A vending kiosk's steel frame needs a cross member under each of two decks. We need 600 a year, two per kiosk.

- It spans 1017.6 mm between the inner faces of two upright or lengthwise frame members, which are 30 mm wide mild steel.
- Its top carries the deck's edge over the full width. Take the deck's underside as the datum.
- At the lower deck a service opening begins 34 mm below the datum and must stay clear.
- The worst load is the front share of a filled freezer: 450 N, taken at mid-span. Sag there must stay under 3 mm.
- Indoors, with occasional splashes of washing water.

The opening leaves 34 mm of height, so I use 30 x 30 x 2 square tube, the same width as the members it meets. Its ends then sit flush with them and are welded.

With its rounded corners this section has I = 28,000 mm⁴. With 450 N at mid-span and no help from the welded ends, the stress is 114,500 / 1865 = 61 MPa and the sag 1.7 mm. The sag is well inside 3 mm, and the stress is low for plain S235.

The tube is sawn square to 1017.6 mm and has no holes, so the same piece serves both decks. It is powder coated with the frame after welding, which keeps splashes off the steel.

The part in FreeCAD (millimetres):

```python
"""Beam, drawn along z with its middle at the origin. In the frame it lies level, and the deck's underside is 15 above its axis."""

import FreeCAD as App
import Part
from FreeCAD import Vector

WIDTH = 1080
WRAP_T = 1.2
WALL_X = WIDTH / 2 - WRAP_T
TUBE, TUBE_WALL, TUBE_R = 30, 2, 3  # the frame's square tube


def block(x0, x1, y0, y1, z0, z1, r=0):
    """A block between limits; r rounds its edges along z."""
    box = Part.makeBox(x1 - x0, y1 - y0, z1 - z0, Vector(x0, y0, z0))
    if not r:
        return box
    upright = [e for e in box.Edges if abs(e.Vertexes[0].Z - e.Vertexes[1].Z) > 1e-6]
    return box.makeFillet(r, upright)


def box_tube(w, h, z0, z1, wall=TUBE_WALL, r=TUBE_R):
    outer = block(-w / 2, w / 2, -h / 2, h / 2, z0, z1, r)
    inner = block(-w / 2 + wall, w / 2 - wall, -h / 2 + wall, h / 2 - wall, z0, z1, max(r - wall, 0))
    return outer.cut(inner)


length = 2 * (WALL_X - TUBE)

result = box_tube(TUBE, TUBE, -length / 2, length / 2)
Part.show(result)
```
